Over a drone's payload bay lies a deck from which a removable tray hangs with up to 1.5 kg, or 75 N in a hard landing. From the front frame's rear face the next frame is 338 mm aft, both 3 mm thick with two 14.2 mm slots 22 mm either side of centre; the hull is about 155 mm wide inside at the front, 165 mm at 140 mm aft and 95 mm at the rear. The tray lies directly underneath, from 63 to 277 mm aft and 108 mm wide, with M3 screws from below at 69, 180 and 271 mm, 47 mm either side; four screw heads stand 1.7 mm above it at 105 and 169 mm, 28 mm either side. A satellite receiver, 32 mm square, sits on top 38 mm aft, and leads must drop through just ahead of the rear frame; the arming switch's lead comes down about 20 mm aft, 50 mm to port. Yearly need: 60.

This is a flat plate with many openings, so it is laser-cut from 3 mm plywood, which is light and bonds well. Its edges follow the hull and are glued to both flanks; two tabs at each end enter the frames' slots and set its place.

Six tee nuts take the tray's screws, on average 12.5 N each at 75 N. Their flanges lie on top, so the load pulls them into the wood. The holes are 3.97 mm for a light press on the 4 mm barrels.

The main opening, 190 × 80 mm, lets the tray lie flat although its screw heads stand up. Smaller windows along the sides save weight and stop 12 mm either side of the middle nuts. The two front windows leave a strip 36 mm wide between them for the 32 mm receiver, and the port one lets the arming switch's lead down. A last opening, 44 × 64 mm, lets the leads down before the rear frame. All the large openings have rounded corners, 6 to 10 mm, so that cracks do not start there.

The model, in build123d:

```python
"""Bay roof. x is the station, aft from the aircraft's nose: the front frame's rear face is at x = 280. y runs to starboard; the deck's underside is at z = 0."""

import functools
import math
from bisect import bisect
from build123d import *

GLUE = 0.1  # bond line between cut faces
BEAD = 0.15  # bond line on a printed face or inside a formed shell
PLY = 3  # frames and decks
GRIP = 0.03
HULL = [
    (0, 1, 75, 77, 76, 2, 2),
    (1, 3.5, 73, 79.5, 76, 2, 2),
    (3, 6.5, 70.5, 83, 76, 2, 2),
    (10, 13.5, 63.5, 92, 76, 2, 2),
    (30, 27.5, 51.5, 110, 76, 2, 2.1),
    (60, 43.5, 40, 131, 76, 2, 2.2),
    (110, 61, 28, 160, 76, 2.05, 2.4),
    (180, 77, 18, 187, 76, 2.2, 2.7),
    (260, 87, 11, 204, 76, 2.45, 3),
    (340, 92, 7, 209, 76, 2.65, 3.2),
    (420, 93, 5, 207, 74, 2.65, 3.3),
    (500, 91, 4, 197, 70, 2.5, 3.3),
    (580, 86, 4, 180, 62, 2.3, 3.3),
    (660, 78, 6, 152, 52, 2.15, 3.2),
    (740, 70, 7, 117, 44, 2.1, 3),
    (820, 62, 7, 84, 37, 2.1, 3),
    (880, 56, 7, 60, 32, 2.3, 3),
    (915, 52, 8, 45, 28, 2.5, 3),
    (935, 44, 13, 36, 25, 2.5, 2.8),
    (945, 28, 19, 30, 25, 2.4, 2.4),
]
HULL_END = HULL[-1][0]
HULL_DRAFT = 0.03  # each half leans in from the centre seam
SHELL = 1
PYLON_END = 923
NOSE_FRAME = 30
FRONT_FRAME = 277
BAY_FRAME = 618
ROOF_Z = 146
TAB, TAB_PITCH = 14, 44  # two tabs at each end of a deck
ROOF_OPENING = (356, 546, 80)  # from, to, width
AVIONICS_SCREWS = [(x, y) for x in (349, 460, 551) for y in (-47, 47)]
TEE_BARREL = (4, 2.8)


def band(x0, x1, y0, y1, radius=0):
    """A rectangle by its limits."""
    with BuildSketch() as sketch:
        with Locations(((x0 + x1) / 2, (y0 + y1) / 2)):
            RectangleRounded(x1 - x0, y1 - y0, radius) if radius else Rectangle(x1 - x0, y1 - y0)
    return sketch.face()


@functools.cache
def hull_row(x):
    """The hull's sizes at station x, on smooth curves through its rows."""
    spread = lambda s: math.sqrt(max(s, 0)) - math.sqrt(HULL_END + 3 - s)  # opens out the round ends
    knots = [spread(row[0]) for row in HULL]
    k = min(max(bisect(knots, spread(x)) - 1, 0), len(knots) - 2)

    def slope(i, j):
        steps = [(knots[n + 1] - knots[n], HULL[n + 1][j] - HULL[n][j]) for n in (i - 1, i) if 0 <= n < len(knots) - 1]
        return sum(rise / run**2 for run, rise in steps) / sum(1 / run for run, _ in steps)

    h = knots[k + 1] - knots[k]
    t = (spread(x) - knots[k]) / h
    return [(1 - t) ** 2 * ((1 + 2 * t) * HULL[k][j] + t * h * slope(k, j)) + t**2 * ((3 - 2 * t) * HULL[k + 1][j] + (t - 1) * h * slope(k + 1, j))
            for j in range(1, 7)]


def hull_point(x, turn):
    """The starboard skin at station x, turn degrees round from the keel to the spine."""
    half, keel, spine, mid, above, below = hull_row(x)
    out, down = math.sin(math.radians(turn)), math.cos(math.radians(turn))
    power, high = (below, mid - keel) if down > 0 else (above, spine - mid)
    full = (abs(out) ** power + abs(down) ** power) ** (-1 / power)
    y = half * full * out
    return Vector(x, y, mid - (high - HULL_DRAFT * y) * full * down)


def hull_normal(x, turn):
    return (hull_point(x, turn + 0.5) - hull_point(x, turn - 0.5)).cross(hull_point(x + 0.02, turn) - hull_point(x - 0.02, turn)).normalized()


def hull_wire(x, inset=0):
    """The section at station x, inset from the skin."""
    points = []
    for turn in range(0, 181, 12):
        source = x
        for _ in range(5 if inset else 1):
            point = hull_point(source, turn) - hull_normal(source, turn) * inset
            source = min(max(source + 0.8 * (x - point.X), 0.05), HULL_END)
        points.append(Vector(x, point.Y if turn % 180 else 0, point.Z))
    ways = [Vector(0, 1, HULL_DRAFT) * points[1].Y, Vector(0, -1, HULL_DRAFT) * points[-2].Y]
    half = Edge.make_spline(points, ways, parameters=list(range(len(points))), scale=False)
    return Wire([half, half.mirror(Plane.XZ)])


@functools.cache
def hull(inset=0, start=0, end=HULL_END):
    """The fuselage as a solid between two stations; its sections crowd toward nose and tail."""
    first, last = (math.acos(1 - 2 * x / HULL_END) for x in (start, end))
    count = max(6, round((last - first) * 12))
    between = [HULL_END * (1 - math.cos(first + (last - first) * k / count)) / 2 for k in range(1, count)]
    return Solid.make_loft([hull_wire(x, inset) for x in (start, *between, end)])


def hull_plan(plane, inset=SHELL + BEAD):
    """A deck's outline where the plane cuts the hull, in the plane's axes."""
    return plane.to_local_coords((hull(inset, NOSE_FRAME, PYLON_END) & (plane * band(-1000, 1000, -150, 150))).face())


def tabs(*frames):
    """A deck's tabs through frames, each given by its station and the way, fore (-1) or aft (1), that the tabs point."""
    return [band(x - (way > 0), x + PLY + (way < 0), y - TAB / 2, y + TAB / 2) for x, way in frames for y in (-TAB_PITCH / 2, TAB_PITCH / 2)]


start, end, width = ROOF_OPENING
with BuildPart() as roof:
    with BuildSketch():
        add(hull_plan(Plane.XY.offset(ROOF_Z + PLY)) & band(FRONT_FRAME + PLY + GLUE, BAY_FRAME - GLUE, -100, 100))
        add(tabs((FRONT_FRAME, -1), (BAY_FRAME, 1)))
        add([band(start, end, -width / 2, width / 2, 6), band(end + 16, BAY_FRAME - 12, -32, 32, 10)], mode=Mode.SUBTRACT)
        add([band(FRONT_FRAME + 12, start - 18, y - 24, y + 24, 10) for y in (-42, 42)], mode=Mode.SUBTRACT)
        middle = AVIONICS_SCREWS[2][0]
        add([band(*span, y - 9, y + 9, 8) for span in ((start + 8, middle - 12), (middle + 12, end - 26)) for y in (-58, 58)], mode=Mode.SUBTRACT)
        with Locations(*AVIONICS_SCREWS):
            Circle((TEE_BARREL[0] - GRIP) / 2, mode=Mode.SUBTRACT)
    extrude(amount=PLY)

result = roof.part
```
